Housing of a small double-acting air cylinder, 20,000 a year. Positions run rearwards from its front face.
- Piston: runs in a 32 mm bore. Its seal, 32.6 mm across when free, works from 11.2 to 29 mm; its rear face stops at 33 mm.
- Front cover: 33.94 mm across from 3.1 to 7.4 mm, then 28 mm across to 9.2 mm. A 35 × 1.5 bore circlip holds it.
- Rear cover: 33.94 mm across, from 34 to 37.9 mm, never removed.
- Cover O-rings: 34.6 mm across as fitted; no edge may cut them.
- Air: two G1/8 ports on one side, full thread to 7.4 mm below their face.
- Mounting: from either end on a 34 mm square, by M6 threads or M4 screws right through, heads sunk.
- Switches 3.4 mm wide slide in from an end.

Proof pressure is 15 bar; either cover may push outwards with 3 kN. Room: 50 wide, 56 high, 45 long.

The section is the same from end to end, so I extrude it in 6063-T6 with the bore in it, then turn, mill, hone and anodise. It is 44 mm square. G1/8 ports drilled 10.2 mm deep would break through a flat side, so a rib lifts them by 6 mm and leaves 0.8 mm over the cover seats.

The front steps from 35 to 34, 33 and 32 mm, with lead-ins. The O-ring passes the circlip groove free, and the piston seal passes the front air hole free in the 33 mm step. The rear air hole, at 33.2 mm, opens behind the seal's travel.

A 1.6 mm lip holds the circlip: 3000 / (π × 37 × 1.6) = 16 MPa in shear. The rear rim is swaged inwards to 32.2 mm over the cover, which needs no further part.

Two 3.6 mm slots beside the rib take the switches. Shallow channels lighten the other three faces. The counterbores are 5.5 mm deep and sink an M4 head with its washer.

The part in CadQuery (millimetres):

```python
"""Body. Barrel along z, front face at z = 0. Before swaging, the rear seat is open and has a lead-in."""

import math
import cadquery as cq

BORE = 32
STROKE = 15
SIDE = 44
HEIGHT = 50  # over the port rib
LENGTH = 24.5 + STROKE
CORNER = 1.5  # chamfer of the four long edges
DIE_R = 0.4  # every corner of the section
RIB_TOP = 14
RIB_FLANK = 30  # degrees from upright
SLOT_W = 3.6  # sensor slots beside the rib
SLOT_LEAN = 25  # degrees from upright
SLOT_FLOOR = 19.8  # from the axis
SLOT_LIP = 11.5  # from the middle to the lip that narrows a slot's mouth
CHANNEL_W, CHANNEL_DEEP = 16, 2.6  # sensor channel in each of the other three faces
FIN = 1.2  # parts each channel in two
UNDERCUT, UNDERCUT_H = 1, 1.1  # along the channel's floor, for a sensor's foot
RIB_Y = HEIGHT - SIDE / 2  # the rib's top, from the axis
HOLE_PITCH = 34
HOLE_D = 5.2
MOUNT_M, MOUNT_DEEP = 6, 16  # thread, and its end from either face
CBORE_D = 8.2
CBORE_DEEP = 5.5  # the same at the rear
HOLE_CHAMFER = 0.2  # at counterbores and ports
PORT_FROM_END = 8.5
PORT_D = 9.728
PORT_THREAD_DEEP = 8.8  # to the tip of a bottoming tap with 1.5 pitches of lead
PORT_CORE, PORT_DEEP = 8.8, 10.2
PORT_MOUTH, PORT_MOUTH_DEEP = 9.8, 0.5  # takes off the thread's feather edge
AIR_D = 2  # drillings from the ports into the bore
AIR_OFFSETS = (-0.4, 2.2)  # rearwards: into the front relief, and behind the retracted piston
PORTS = (PORT_FROM_END, LENGTH - PORT_FROM_END)
AIR_WAYS = tuple(port + offset for port, offset in zip(PORTS, AIR_OFFSETS))
MOUTH_D, MOUTH_CHAMFER = 35, 0.2  # wider than the fitted O-ring
LIP = 1.6  # from the front face to the circlip; shorter than in DIN 472, it still bears four times the cover's 3 kN
SEAT_D = 34
SEAT_LEAD, SEAT_LEAD_L = (MOUTH_D - SEAT_D) / 2, 0.9  # 30 degree lead-in for the O-ring, at both seats
RELIEF_D, RELIEF_L = 33, 1.6  # wider than the fitted piston seal; the front air way opens into it
BORE_LEAD_L = 1.4  # 20 degree lead-in for the piston seal, from the relief
REAR_LIP = 1.6  # from the rear face to the rear cover
SWAGE_PUNCH, SWAGE_DEEP, SWAGE_D = 36.8, 0.7, 32.2  # the ring punch, and the rim that it closes
CLIP_T, CLIP_GROOVE, CLIP_SLOT = 1.5, 37, 1.6
COVER_PLAY = 0.2  # lets the circlip in; the air holds the front cover against it
ORING_SLOT = 2
FRONT_LAND, REAR_LAND = 1.5, 1.1  # outside the O-rings; they carry the covers' load, and the front one reaches past the lead-in
INNER_LAND = 0.8
FRONT_FLANGE = FRONT_LAND + ORING_SLOT + INNER_LAND
REAR_FLANGE = REAR_LAND + ORING_SLOT + INNER_LAND
FRONT_FLANGE_AT = LIP + CLIP_T
FRONT_LEAD_AT = LIP + CLIP_SLOT
FRONT_SHOULDER_AT = FRONT_FLANGE_AT + FRONT_FLANGE + COVER_PLAY
BORE_LEAD_AT = FRONT_SHOULDER_AT + RELIEF_L
REAR_SHOULDER_AT = LENGTH - REAR_LIP - REAR_FLANGE


def extruded_body():
    """The extrusion, with the rib towards +y."""
    rib_h = HEIGHT - SIDE
    rib_foot = RIB_TOP / 2 + rib_h * math.tan(math.radians(RIB_FLANK))
    channel_floor = SIDE / 2 - CHANNEL_DEEP
    return (
        cq.Workplane("XY")
        .rect(SIDE, SIDE)
        .extrude(LENGTH)
        .edges("|Z")
        .chamfer(CORNER)
        # port rib
        .polyline([(-rib_foot, SIDE / 2), (rib_foot, SIDE / 2), (RIB_TOP / 2, RIB_Y), (-RIB_TOP / 2, RIB_Y)])
        .close()
        .extrude(LENGTH)
        # sensor slots
        .polarArray(SLOT_FLOOR, 90 - SLOT_LEAN, 2 * SLOT_LEAN, 2)
        .rect(2 * rib_h, SLOT_W, centered=(False, True))
        .cutBlind(LENGTH)
        # their lips
        .pushPoints([(side * (SLOT_LIP + SLOT_W / 2), (SIDE - SLOT_W) / 2) for side in (-1, 1)])
        .rect(SLOT_W, SLOT_W)
        .extrude(LENGTH)
        # sensor channels
        .polarArray(channel_floor, 180, 180, 3)
        .rect(CHANNEL_DEEP, CHANNEL_W, centered=(False, True))
        .cutBlind(LENGTH)
        .polarArray(channel_floor, 180, 180, 3)
        .rect(UNDERCUT_H, CHANNEL_W + 2 * UNDERCUT, centered=(False, True))
        .cutBlind(LENGTH)
        .polarArray(channel_floor, 180, 180, 3)
        .rect(CHANNEL_DEEP, FIN, centered=(False, True))
        .extrude(LENGTH)
        .edges("|Z")
        .fillet(DIE_R)
    )


swaged = True

bore, relief, seat, mouth = BORE / 2, RELIEF_D / 2, SEAT_D / 2, MOUTH_D / 2
if swaged:
    rear_rim = [(seat, LENGTH - REAR_LIP), (SWAGE_D / 2, LENGTH - REAR_LIP), (SWAGE_D / 2, LENGTH - SWAGE_DEEP),
                (SWAGE_PUNCH / 2, LENGTH - SWAGE_DEEP), (SWAGE_PUNCH / 2, LENGTH)]
else:
    rear_rim = [(seat, LENGTH - SEAT_LEAD_L), (seat + SEAT_LEAD, LENGTH)]

# bore, cover seats and lead-ins
cavity = (
    cq.Workplane("XZ")
    .polyline([(0, 0), (mouth + MOUTH_CHAMFER, 0), (mouth, MOUTH_CHAMFER), (mouth, FRONT_LEAD_AT),
               (seat, FRONT_LEAD_AT + SEAT_LEAD_L), (seat, FRONT_SHOULDER_AT), (relief, FRONT_SHOULDER_AT), (relief, BORE_LEAD_AT),
               (bore, BORE_LEAD_AT + BORE_LEAD_L), (bore, REAR_SHOULDER_AT), (seat, REAR_SHOULDER_AT), *rear_rim, (0, LENGTH)])
    .close()
    .revolve(360, (0, 0, 0), (0, 1, 0))
)
# circlip groove
groove = cq.Workplane("XY", origin=(0, 0, LIP)).circle(CLIP_GROOVE / 2).extrude(CLIP_SLOT)

body = extruded_body().cut(cavity).cut(groove)

# mounting holes, from both ends
for end in (cq.Workplane("YX"), cq.Workplane("XY", origin=(0, 0, LENGTH))):
    body = (
        body.copyWorkplane(end)
        .rarray(HOLE_PITCH, HOLE_PITCH, 2, 2)
        .hole(HOLE_D, LENGTH)
        .rarray(HOLE_PITCH, HOLE_PITCH, 2, 2)
        .hole(MOUNT_M, MOUNT_DEEP)
        .rarray(HOLE_PITCH, HOLE_PITCH, 2, 2)
        .cskHole(CBORE_D, CBORE_D + 2 * HOLE_CHAMFER, 90, CBORE_DEEP)
    )

rib_top = cq.Plane(origin=(0, RIB_Y, 0), xDir=(0, 0, 1), normal=(0, 1, 0))
ports = [(at, 0) for at in PORTS]
body = (
    body.copyWorkplane(cq.Workplane(rib_top))
    .pushPoints(ports)
    .cskHole(PORT_MOUTH, PORT_MOUTH + 2 * HOLE_CHAMFER, 90, PORT_MOUTH_DEEP)
    .pushPoints(ports)
    .hole(PORT_D, PORT_THREAD_DEEP)
    .pushPoints(ports)
    .hole(PORT_CORE, PORT_DEEP)
    .pushPoints([(at, 0) for at in AIR_WAYS])
    .hole(AIR_D, RIB_Y)
)

result = body
```
